One of the two lower pins by which a 160 kg harrow hangs on a three-point hitch.

- Standard: ISO 730 category 1, a 22 mm pin with a shoulder.
- Harrow side: a 12 mm steel lug with a 22.3 mm hole. The shoulder must stand 14 mm outside the lug's outer face.
- Robot side: an open hook, 20 mm thick with a 22.5 mm seat, rises under the pin with nobody there to guide it. Seated, it has 1.5 mm of play at the shoulder. It may arrive up to 10 mm too close to the lug.
- Tractor side: the harrow must also fit ordinary link balls, 35 mm wide, each kept on by a linch pin in a 12 mm hole.
- Load: 1.5 kN across the pin, three times that in jolts.
- Soil, rain, rubbing steel.
- Yearly need: 80.

The pin is round all over, so it is turned from S355 bar, which also welds well to the lug. Its root is 22 mm and passes right through the lug by 4 mm, so it can be welded on both sides.

Outside the lug a collar starts at 50 mm diameter and tapers at 45° to 28 mm at the shoulder. A hook that comes up too close to the lug lands on this cone and slides outward to its place.

The shank is 21.9 mm and runs 62 mm past the shoulder. The 12 mm cross hole is 45 mm out, so its near edge clears a 35 mm link ball by 4 mm. The end is chamfered to find its way in.

In a jolt 4.5 kN acts up to 27 mm from the lug in the robot's hook, and up to 35.5 mm from it in a link ball that has slid out to its linch pin. The latter is 160 N m on a 22 mm section, or about 153 MPa, less than half the yield strength of S355.

The model, in CadQuery:

```python
"""Hitch pin. About its lug's outer face. The cone leads the hook to the shoulder."""

import cadquery as cq

PIN = 22
GUIDE_CONE = (50, 14)
HITCH_PIN_LEN = 62
HITCH_LUG_T = 12
LYNCH_HOLE = 12
LYNCH_AT = 45


def turn(*profile):
    """Revolves (diameter, z) about z."""
    points = [(diameter / 2, z) for diameter, z in profile]
    return cq.Workplane("XZ").polyline(points).close().revolve(360, (0, 0), (0, 1))


cone, shoulder = GUIDE_CONE
shank, end = PIN - 0.1, shoulder + HITCH_PIN_LEN

pin = turn(
    (0, -HITCH_LUG_T - 4),
    (PIN - 2, -HITCH_LUG_T - 4),
    (PIN, -HITCH_LUG_T - 3),
    (PIN, 0),
    (cone, 0),
    (cone, 3),
    (PIN + 6, shoulder),
    (shank, shoulder),
    (shank, end - 3),
    (shank - 4, end),
    (0, end),
)
lynch_hole = (
    cq.Workplane("XZ")
    .center(0, shoulder + LYNCH_AT)
    .circle(LYNCH_HOLE / 2)
    .extrude(PIN, both=True)
)

result = pin.cut(lynch_hole)
```
